Front half of a toy robot's right forearm, posed by hand.

- Datum: centre of the elbow axis; u outward (−X), v up, w forward, in mm.
- Elbow: a pin along u, 4.6 to 4.8 in diameter, crosses an 8.4 gap between two lugs of radius 8. A rubber ring, 9 across, presses on the outer side; on the inner lug a hub, 7.2 across, stands 0.1 into the gap. Bend 0 to 90° forward, friction 0.1 N m.
- Upper arm's cuff: underside at v = 8.6, reaching forward to w = 10.6.
- Rear half: joint plane w = 0. Two sockets, 4.75 wide inside and 7.2 outside, floors on the plane and rims 0.8 forward, at (0, −16.5) and (7.5, −33).
- Fist: a tang (u −3.4 to −0.4, w ±5) passes the wrist at v = −32; its hook starts at v = −29.95. The fist's outer edge runs through (−0.4, −32.35), (5.75, −40.25) and (7.35, −51.75); cover it.
- 100,000 a year.

The elbow decides the upper end, the fist the lower one. The part is an ABS moulding with 1.8 mm walls, open to the rear.

Four places need hollows of their own to keep that wall. Left solid, the shoulders either side of the tongue's root would be 4.8 mm thick, from v = −8.4 to −13.2, and a core that stopped at v = 4 would leave the tongue's end 4.1 mm thick. The wall under the raised plate would be about 3 mm thick, and about 3.5 mm would lie between the ends of 8 mm pilots and the front face. All four would sink, and the shoulders would need about (4.8 / 1.8)² = 7 times as long to cool. So the shoulders are hollowed from the joint plane, from u = ±4 out to 1.8 mm inside the skin, up to v = −10.2 and forward to w = 6.65, and the tongue's core follows its front and top 1.8 mm inside, up to v = 6.3 at the joint. The plate is hollowed from the joint too, 1.8 mm inside its outline and forward to w = 2.2, and both pilots are 9.6 mm deep, which ends them about 1.8 mm under the front face.

At the elbow only an 8 mm tongue remains, 0.2 mm clear of each lug and 0.1 mm clear of the hub, which the ring pushes it against. It carries half of a 5.0 mm bore. Its front lies 8.45 mm from the axis, so at 90° it passes 0.15 mm under the cuff. The full body starts 11.3 mm below the axis and clears the cuff's 10.6 mm.

At the wrist, a slot 5.1 mm deep takes half of the tang, and the hook catches behind the 1.8 mm wall. Outside it, a guard runs down over the hand to v = −51.5, at least 0.1 mm off the fist.

Two 4.6 mm bosses enter the rear half's sockets. They locate the joint and take tapping screws in 1.8 mm pilots. The lower socket's rim would have no clearance beside a plain guard: the wall's inner face lies 5.4 − 1.8 = 3.6 mm from the boss's axis, and the rim's radius is 3.6 mm too. So that face is cut back by 0.2 mm over the first 1 mm from the joint, which leaves 1.6 mm of wall there. The raised plate, cuff line and small mark are styling.

The model, in CadQuery:

```python
"""Right forearm front."""

import math
import cadquery as cq

WALL = 1.8
DRAFT = 1
PIN_DRAFT = 0.6
SHUT_DRAFT = 3  # on the edges of windows, along which core and cavity shut on each other
PLAY = 0.25
LINE_W, LINE_DEPTH = 0.7, 0.4  # engraved panel lines
FAR = 60  # past any moulding
PILOT_D = 1.8
BOSS_D = 4.6
TUBE_D = 7.2  # the rims of the rear half's sockets
UPPER_ARM_L = 37
CUFF_HALF_W = 10.6
CUFF_BOTTOM = -28.4
ELBOW_R = 8
TONGUE_HALF = 4
FOREARM_ROWS = [(-52, -5, 10, -6.5, 6.5, 0.66, 0.66), (-48.5, -9, 12.5, -10.6, 10.6, 0.68, 0.68), (-41, -12, 14.3, -13, 13, 0.7, 0.7), (-31, -12.4, 14, -13, 13, 0.7, 0.7),
                (-21, -11.6, 12.3, -12, 12, 0.7, 0.7),
                (-11, -10.8, 11, -11, 11, 0.7, 0.7), (10, -10.2, 10.2, -10.6, 10.6, 0.72, 0.72)]
CUFF_LINE_V, WRIST_V = -12.3, -32
GUARD = [(0, WRIST_V, 2), (6, -40, 6), (7.6, -51.5, 0.8)]  # the edge of the hand guard
FOREARM_SCREWS = [(0, -16.5), (7.5, -33)]
FOREARM_MARK = [(2.5, -23.5), (3.7, -23.5), (3.7, -27.5), (2.5, -27.5)]
FOREARM_PLATE, FOREARM_PLATE_HALF = [(11.5, -25), (15, -29, 1), (15, -36.5, 1), (12.5, -39)], 4
TANG_HALF, TANG_W = 5, (-3.4, -0.4)


def tan(degrees):
    return math.tan(math.radians(degrees))


def rect(u0, u1, v0, v1, r=0):
    return [(u0, v0, r), (u1, v0, r), (u1, v1, r), (u0, v1, r)]


def outline(corners, w=0, inset=0):
    """A closed outline through corners (u, v) or (u, v, radius) at height w, drawn in by inset."""
    points = [cq.Vector(c[0], c[1], w) for c in corners]
    turn = math.copysign(1, sum(a.cross(b).z for a, b in zip(points, points[1:] + points[:1])))
    ends = []
    for k, corner in enumerate(corners):
        a, b = (points[k] - points[k - 1]).normalized(), (points[(k + 1) % len(points)] - points[k]).normalized()
        p = points[k] + cq.Vector(-a.y - b.y, a.x + b.x, 0) * (turn * inset / (1 + a.dot(b)))
        if len(corner) > 2 and corner[2]:
            r, half = max(corner[2] - inset * math.copysign(1, turn * a.cross(b).z), 0.2), math.acos(a.dot(b)) / 2
            ends.append((p - a * (r * math.tan(half)), p + (b - a).normalized() * (r * (1 / math.cos(half) - 1)), p + b * (r * math.tan(half))))
        else:
            ends.append((p,))
    edges = []
    for here, there in zip(ends, ends[1:] + ends[:1]):
        if len(here) == 3:
            edges.append(cq.Edge.makeThreePointArc(*here))
        edges.append(cq.Edge.makeLine(here[-1], there[0]))
    return cq.Wire.assembleEdges(edges)


def stack(corners, *levels):
    """The outline lofted through levels (w, inset)."""
    return cq.Workplane(obj=cq.Solid.makeLoft([outline(corners, w, inset) for w, inset in levels], True))


def prism(corners, w0, w1, draft=0):
    """The outline at w0, narrowing toward w1 by the draft."""
    return stack(corners, (w0, 0), (w1, abs(w1 - w0) * tan(draft)))


def slab(corners, half, inset=0, draft=DRAFT):
    """The outline on the parting plane, drafted to both sides."""
    lean = inset + half * tan(draft)
    return stack(corners, (-half, lean), (0, inset), (half, lean))


def turned(profile, u=0, v=0):
    """A profile (radius, w) revolved about the pull, standing at u, v."""
    return cq.Workplane("XZ", origin=(u, v, 0)).polyline(profile).close().revolve(360, (0, 0, 0), (0, 1, 0))


def peg(at, d, w0, w1, draft=PIN_DRAFT):
    """Diameter d at w0, narrowing toward w1 by the draft; a negative draft widens it."""
    return turned([(0, w0), (d / 2, w0), (d / 2 - abs(w1 - w0) * tan(draft), w1), (0, w1)], *at)


def blended(rows, count):
    """Rows at even steps, on curves that pass through the given ones and never overshoot them."""
    steps = [math.hypot(b[0] - a[0], max(abs(q - p) for p, q in zip(a[1:5], b[1:5]))) for a, b in zip(rows, rows[1:])]
    rates = [[(q - p) / h for p, q in zip(a, b)] for a, b, h in zip(rows, rows[1:], steps)]
    slopes = [rates[0], *([2 * p * q / (p + q) if p * q > 0 else 0 for p, q in zip(a, b)] for a, b in zip(rates, rates[1:])), rates[-1]]
    out = []
    for i in range(count):
        s, k = i * sum(steps) / (count - 1), 0
        while k < len(steps) - 1 and s > steps[k]:
            s, k = s - steps[k], k + 1
        t, h = s / steps[k], steps[k]
        out.append([(1 + 2 * t) * (1 - t) ** 2 * a + t * (1 - t) ** 2 * h * p + t * t * (3 - 2 * t) * b + t * t * (t - 1) * h * q
                    for a, b, p, q in zip(rows[k], rows[k + 1], slopes[k], slopes[k + 1])])
    return out


def inside_of(rows, wall, count):
    """Even rows of the surface that lies wall under that of the given rows."""
    if not wall:
        return blended(rows, count)
    fine, out = blended(rows, 500), []
    first, last = rows[0][0] + wall, rows[-1][0] - wall
    for row in blended(rows, 24):
        v = first + (last - first) * (row[0] - rows[0][0]) / (rows[-1][0] - rows[0][0])
        near = [(r, math.sqrt(max(wall**2 - (r[0] - v) ** 2, 0))) for r in fine if abs(r[0] - v) <= wall + 1e-6]
        out.append([v, *(max(r[i] + d for r, d in near) if i % 2 else min(r[i] - d for r, d in near) for i in range(1, 5)), *row[5:]])
    return blended(out, count)


def section(v, u0, u1, w0, w1, full0, full1, lean):
    """The outline across a body at v: a fullness of 0.55 gives an ellipse, 1 nearly a square. Both halves lean in from the parting plane."""
    edges = []
    for high, full in ((w1, full1), (w0, full0)):
        reach = (u1 - u0) / 2 - lean * abs(high)
        points = [cq.Vector(u1, v, 0), cq.Vector((u0 + u1) / 2, v, high), cq.Vector(u0, v, 0)]
        ways = [cq.Vector(-lean * abs(high), 0, high) * (3 * full), cq.Vector(-3 * full * reach, 0, 0), cq.Vector(-lean * abs(high), 0, -high) * (3 * full)]
        edges.append(cq.Edge.makeSpline(points, tangents=ways, parameters=[0, 1, 2], scale=False))
    return cq.Wire.assembleEdges(edges)


def body(rows, wall=0, count=14):
    """A smooth solid along v through rows (v, u0, u1, w0, w1, fullness below and above), drafted from the parting plane."""
    return cq.Workplane(obj=cq.Solid.makeLoft([section(*r, tan(1.5 * DRAFT)) for r in inside_of(rows, wall, count)]))


def pilot(at, meet, depth):
    """The hole that a tapping screw cuts its thread in, with its lead-in."""
    r = PILOT_D / 2
    return turned([(0, meet - 0.2), (r + 0.4, meet - 0.2), (r, meet + 0.3), (r - depth * tan(PIN_DRAFT), meet + depth), (0, meet + depth)], *at)


def pivot_bore_r(length):
    return (BOSS_D + PLAY) / 2 + length * tan(PIN_DRAFT)


def forearm_skin(wall=0):
    return body(FOREARM_ROWS, wall, 12)


TONGUE_TOP = UPPER_ARM_L + CUFF_BOTTOM - 0.15
FOREARM_MEET = 0


def sideways(corners, u0, u1):
    """An outline (w, v) drawn out across the forearm."""
    across = cq.Plane(origin=(0, 0, 0), xDir=(0, 0, 1), normal=(-1, 0, 0))
    return cq.Workplane(obj=prism(corners, -u1, -u0).val().moved(across.location))


def forearm_profile(top, wall=0):
    return slab([(-20, top), (-20, WRIST_V), *GUARD, (20, GUARD[-1][1]), (20, top)], 16, wall, PIN_DRAFT)


def elbow_clearances():
    """What the forearm gives up to the upper arm's lugs and cuff through its whole swing."""
    r = ELBOW_R + 0.3
    sweep = [(20, 20), (-r + 2, 20), (-r + 2, r + 1), (-r, 2, 12), (-r, -r, r - 0.1), (20, -r - 0.2)]
    sides = [
        sideways(sweep, *sorted((0, s * 20))).rotate((0, 0, 0), (0, 1, 0), -s * PIN_DRAFT).translate((s * TONGUE_HALF, 0, 0))
        for s in (1, -1)
    ]
    reach = CUFF_HALF_W + 0.7
    front = sideways([(20, 20), (-3, 20), (-3, ELBOW_R + 0.15), (TONGUE_TOP, ELBOW_R - 0.1, ELBOW_R - 0.3), (TONGUE_TOP, -reach), (20, -reach - 0.2)], -20, 20)
    return [*sides, front]


def forearm_form():
    return forearm_skin().intersect(forearm_profile(TONGUE_TOP)).union(slab(FOREARM_PLATE, FOREARM_PLATE_HALF, 0, 3 * DRAFT))


def forearm_room(wall=WALL):
    """The inside of the front half, with the hollows of its shoulders, tongue and raised plate."""
    depth = TONGUE_TOP - wall
    profile = forearm_profile(-CUFF_HALF_W - 0.8, wall)
    for s in (1, -1):
        profile = profile.union(prism(rect(s * TONGUE_HALF, s * 15, -15, -ELBOW_R - 0.4 - wall, 0.5), -1, depth, PIN_DRAFT))
    under_tongue = sideways([(-3, -17), (-3, ELBOW_R + 0.15 - wall), (depth, ELBOW_R - 0.1 - wall, ELBOW_R - 0.3 - wall), (depth, -17)], -TONGUE_HALF, TONGUE_HALF)
    core = slab(rect(-TONGUE_HALF + wall, TONGUE_HALF - wall, -16, TONGUE_TOP), TONGUE_TOP).intersect(under_tongue)
    plate = slab([(8, -21), *FOREARM_PLATE[1:3], (8, -43.5)], FOREARM_PLATE_HALF - wall, wall, 3 * DRAFT)  # the plate's sloping edges, run on inward
    rim = peg(FOREARM_SCREWS[1], TUBE_D + 0.45, -1, 1)  # frees the lower socket's rim from the guard
    return forearm_skin(wall).intersect(profile).union(core).union(plate).union(rim)


def forearm_notches():
    r = pivot_bore_r(2 * TONGUE_HALF)
    pivot = (
        cq.Workplane("XY")
        .polyline([(-7, 0), (-7, 0.8), (-6, r), (6, r), (7, 0.8), (7, 0)])
        .close()
        .revolve(360, (0, 0, 0), (1, 0, 0))
    )
    tang = slab(rect(TANG_W[0] - 0.15, TANG_W[1] + 0.15, WRIST_V - 2, WRIST_V + 3), TANG_HALF + 0.1, -0.2, SHUT_DRAFT)
    return [pivot, tang]


def forearm_lines():
    cuff_line = prism(rect(-20, 20, CUFF_LINE_V - 1 - LINE_W, CUFF_LINE_V - 1), 0, 20)
    skin_below = forearm_skin(LINE_DEPTH)
    return [tool.cut(skin_below) for tool in (cuff_line, prism(FOREARM_MARK, 5, 20))]


def make_left_forearm_front():
    beyond = cq.Workplane("XY").box(800, 800, 2 * FAR).translate((0, 0, -FAR))
    void = forearm_room().union(beyond)
    for at in FOREARM_SCREWS:
        void = void.cut(peg(at, BOSS_D, FOREARM_MEET, FOREARM_MEET + 40, -PIN_DRAFT))
    arm = forearm_form().cut(void)
    pilots = [pilot(at, FOREARM_MEET, 9.6) for at in FOREARM_SCREWS]  # so deep that the front face doesn't sink
    for tool in [*elbow_clearances(), *forearm_notches(), *pilots, *forearm_lines()]:
        arm = arm.cut(tool)
    return arm


result = make_left_forearm_front().mirror("YZ")
```
